A slip-on sole must stay up against the curved carbon blade of a running foot, yet slide on and off along the curve by hand; this part holds it there. The blade is 55 mm wide at its lowest point and narrows to 53.5 at this part's rear end. In mm from the bolt axis and the ground, its upper face has a 115 radius about (34, 132) and its underside 118.9 about (31, 132). Below it a soft grip sheet, 50 wide and 1.3 thick, has to be carried so that the blade rests on nothing harder. The foam midsole underneath is 66.5 wide, and this part lies in it between 49° behind the blade's centre of curvature and 4.5° ahead. Running loads press through the sheet and this part into the foam; otherwise only light holding forces act here, as a toe cap and a strap hold the sole lengthwise. Wet use, 1,000 a year.

Six separate clips would each need placing, so one PA6 moulding combines a floor, two side rails and three pairs of clips. Nylon bends repeatedly without cracking, and injection moulding repeats the small clip gap.

Each clip is an arch, 1.6 mm thick, that rises 7.6 mm over the blade's edge and comes down on its upper face. The gap is 0.5 mm less than the blade, for an estimated 3 to 4 N a clip. The lips turn up by 12° toward the middle of the blade, so only the round knees beside them rub on it. The blade slides in easily because it thins toward its tip, which at 3.2 mm passes even the narrowest gap, 3.3 mm.

The clips' legs stand 0.2 mm clear of the blade's full width on each side, and the rails between them are set back 0.35 mm further. The floor is recessed between two ledges, and the sheet stands 0.3 mm above these, so the blade rests on the sheet and not on the nylon.

A window under each clip lets the mould's core form its underside without slides. Leg and rail faces have 1° of draft. The windows' long sides open downward by 1° too, because at the legs they are 4 to 6 mm high, and straight ones would scrape along the core as it leaves. The clips' ends blend into the rails with a 0.8 mm radius, against cracks.

The model, in build123d:

```python
"""Clip carrier."""

import math
from build123d import *

SOLE_T = 3.9  # the blade's thickness at its lowest point
TAPER = 3  # the centre of the blade's underside lies this far behind that of its upper face: it is 6.2 thick where it starts to run straight, just behind this part, 3.2 at the tip
SWEEP = (34, 132)
SWEEP_R = 115
SOLE_W = 55
SHEET_W, SHEET_T = 50, 1.3
SHEET_PROUD = 0.3  # above the carrier's ledges, so that the blade bears on the sheet alone
SHEET_PLAY = 0.4
WALL = 1.6
ROOT_R = 0.4  # in the carrier's inside corners
CLIP_ROOT_R = 0.8  # where a clip's ends meet the rail
RAIL_PLAY = 0.2
RAIL_IN = SOLE_W / 2 + RAIL_PLAY
RAIL_PROUD = 1  # above the blade's face
RAIL_SET = 0.35  # the rail stands back between the clips
WINDOW_MORE, WINDOW_DROP = 0.5, 3.5
CARRIER_FROM, CARRIER_TO = -49, 4.5
DRAFT = 1
SHUT_OFF = 3
CLIP_ROWS, CLIP_PITCH, CLIP_SPAN = 3, 19.5, 10.5
CLIP_H = 7.6
CLIP_R = 5.5
CLIP_BITE = 0.5  # the gap is this much less than the blade: 3 to 4 N a clip, at 0.3% of strain
CLIP_KNEE = 2.2
CLIP_LIP, CLIP_RISE, CLIP_CORNER = 6, 12, 1.5


def tan(degrees):
    return math.tan(math.radians(degrees))


def on(centre, radius, angle):
    """The point (x, z) of a curve at that angle."""
    return centre[0] + radius * math.sin(math.radians(angle)), centre[1] - radius * math.cos(math.radians(angle))


def facing(centre, radius, angle):
    """A plane that touches a curve: x toward the toe, z toward the curve's centre."""
    x, z = on(centre, radius, angle)
    return Plane((x, 0, z), (math.cos(math.radians(angle)), 0, math.sin(math.radians(angle))), (centre[0] - x, 0, centre[1] - z))


def across(angle, centre=SWEEP):
    """A section plane through a curve's axis: x across the foot, y the radius."""
    return Plane((centre[0], 0, centre[1]), (0, 1, 0), -facing(centre, 1, angle).x_dir)


def axis_of(centre):
    return Axis((centre[0], 0, centre[1]), (0, -1, 0))


FAR = 300
UNDER, UNDER_R = (SWEEP[0] - TAPER, SWEEP[1]), SWEEP_R + SOLE_T
SWEEP_AXIS, UNDER_AXIS = axis_of(SWEEP), axis_of(UNDER)
LEDGE_R = UNDER_R + SHEET_PROUD
FLOOR_R = UNDER_R + SHEET_T
PLATE_R = FLOOR_R + WALL
RAIL_OUT = RAIL_IN + WALL
SILL_R = SWEEP_R + WINDOW_DROP
CLIP_ANGLES = [CARRIER_FROM + CLIP_SPAN / 2 + row * CLIP_PITCH for row in range(CLIP_ROWS)]
SOLE_PULL = CLIP_ANGLES[1]  # the sole's layers leave their moulds, and are stacked, square to the middle clips
ARCH = (RAIL_OUT - CLIP_R, SWEEP_R - CLIP_H + CLIP_R)
KNEE_R = SWEEP_R + CLIP_BITE - CLIP_KNEE
KNEE = (ARCH[0] - math.sqrt((CLIP_R - WALL + CLIP_KNEE) ** 2 - (KNEE_R - ARCH[1]) ** 2), KNEE_R)
KNEE_ANGLE = math.degrees(math.atan2(KNEE[1] - ARCH[1], ARCH[0] - KNEE[0]))


def clip_face(skin):
    """One face of a clip from its leg over the arch and the knee to the lip's tip: skin 0 is the underside, WALL the back."""
    arch = CenterArc(ARCH, CLIP_R - WALL + skin, 0, -180 - KNEE_ANGLE)
    knee = CenterArc(KNEE, CLIP_KNEE - skin, -KNEE_ANGLE, KNEE_ANGLE + 90 + CLIP_RISE)
    lip = PolarLine(knee @ 1, CLIP_LIP, direction=knee % 1)
    return arch @ 0, lip @ 1


def flared(y, radius):
    """The foot of a clip's leg, which spreads toward the plate by the draft."""
    return y + (radius - ARCH[1]) * tan(DRAFT), radius


def window_edge(tip, radius):
    """The inner edge of the window under a lip."""
    return tip.X - (radius - tip.Y) * tan(SHUT_OFF)


def clip_ends(angle, more=0):
    """From the side, what lies between a clip's ends; an end that would hang over leans with the mould's pull."""
    pull = facing(SWEEP, 1, SOLE_PULL)
    corners = []
    for way in (-1, 1):
        end = angle + way * CLIP_SPAN / 2
        root = facing(SWEEP, SWEEP_R, end).origin + pull.x_dir * way * more
        lean = way * SHUT_OFF if more else way * max(way * (end - SOLE_PULL), SHUT_OFF)
        up = facing(SWEEP, 1, SOLE_PULL + lean).z_dir
        corners += [root + up * 2 * CLIP_H * way * side for side in (-1, 1)]
    with BuildSketch(Plane.XZ) as ends:
        Polygon(*[(corner.X, corner.Z) for corner in corners], align=None)
    return ends.sketch


def carrier_side():
    """From the side, what lies between the carrier's ends and above its underside."""
    with BuildSketch(Plane.XZ) as side:
        Polygon(SWEEP, on(SWEEP, FAR, CARRIER_FROM), on(SWEEP, FAR, CARRIER_TO), align=None)
        with Locations(UNDER):
            Circle(PLATE_R, mode=Mode.INTERSECT)
    return side.sketch


# One nylon moulding: a plate that follows the blade's underside, and two rails and six clips that follow its inner face
start, span = CARRIER_FROM - CLIP_SPAN, CARRIER_TO - CARRIER_FROM + 2 * CLIP_SPAN
top, wall, deep = SWEEP_R - RAIL_PROUD, RAIL_IN + RAIL_SET, PLATE_R + TAPER
with BuildSketch(across(start)) as section:  # clips and rails, on a solid base
    with BuildLine():
        (inner, low), (outer, high) = clip_face(0), clip_face(WALL)
        Line(low, high)
        Polyline(inner, flared(inner.X, SILL_R), (0, SILL_R))
        Polyline(outer, flared(outer.X, deep), (0, deep))
        mirror(about=Plane.YZ)
    make_face()
with BuildPart() as trough:  # the base is hollowed down to the plate and its two ledges
    with BuildSketch(across(start, UNDER)):
        with BuildLine():
            bed, ledge = SHEET_W / 2 + SHEET_PLAY, RAIL_IN - ROOT_R
            Polyline((0, FLOOR_R), (bed, FLOOR_R), (bed, LEDGE_R), (ledge, LEDGE_R), (ledge, SWEEP_R + 1), (0, SWEEP_R + 1))
            mirror(about=Plane.YZ)
        floor = make_face()
        fillet(floor.vertices().group_by(Axis.Y)[-1].filter_by(lambda corner: corner.X), ROOT_R)
    revolve(axis=UNDER_AXIS, revolution_arc=span)
with BuildPart() as gaps:  # between the clips only the rails stand
    with BuildSketch(across(start, UNDER)) as gap:
        with BuildLine():
            Polyline((0, LEDGE_R), (wall - (LEDGE_R - top) * tan(DRAFT), LEDGE_R), (wall + TAPER * tan(DRAFT), top - TAPER), (0, top - TAPER))
            mirror(about=Plane.YZ)
        make_face()
        fillet(gap.vertices().group_by(Axis.Y)[-1].filter_by(lambda corner: corner.X), ROOT_R)
    revolve(axis=UNDER_AXIS, revolution_arc=span)
    with BuildSketch(across(start)):
        with Locations((0, top)):
            Rectangle(2 * SOLE_W, CLIP_H, align=(Align.CENTER, Align.MAX))
    revolve(axis=SWEEP_AXIS, revolution_arc=span)
    for angle in CLIP_ANGLES:
        extrude(clip_ends(angle), FAR, both=True, mode=Mode.SUBTRACT)
with BuildPart() as windows:  # the mould reaches each clip through a window, which opens downward by the draft
    with BuildSketch(across(start)):
        sill, inside = SILL_R - RAIL_SET, window_edge(low, SILL_R)
        spread = (deep - sill) * tan(DRAFT)
        Polygon((inside, sill), (wall, sill), (wall + spread, deep), (inside - spread, deep), align=None)
        mirror(about=Plane.YZ)
    revolve(axis=SWEEP_AXIS, revolution_arc=span)
    extrude(Sketch() + [clip_ends(angle, WINDOW_MORE) for angle in CLIP_ANGLES], FAR, both=True, mode=Mode.INTERSECT)
with BuildPart() as carrier:
    revolve(section.sketch, SWEEP_AXIS, span)
    extrude(carrier_side(), SOLE_W, both=True, mode=Mode.INTERSECT)
    for room in (trough, gaps, windows):
        add(room.part, mode=Mode.SUBTRACT)
    steps = carrier.edges().filter_by(Axis.Y).filter_by(lambda edge: math.isclose(math.dist((edge.center().X, edge.center().Z), SWEEP), top))
    fillet(steps.sort_by(Axis.X)[:-2], CLIP_ROOT_R)
    tips = carrier.edges().filter_by(lambda edge: edge.length < 2 * WALL and math.isclose(abs(edge.center().Y), (low.X + high.X) / 2, abs_tol=0.01))
    fillet(tips, CLIP_CORNER)

result = carrier.part
```
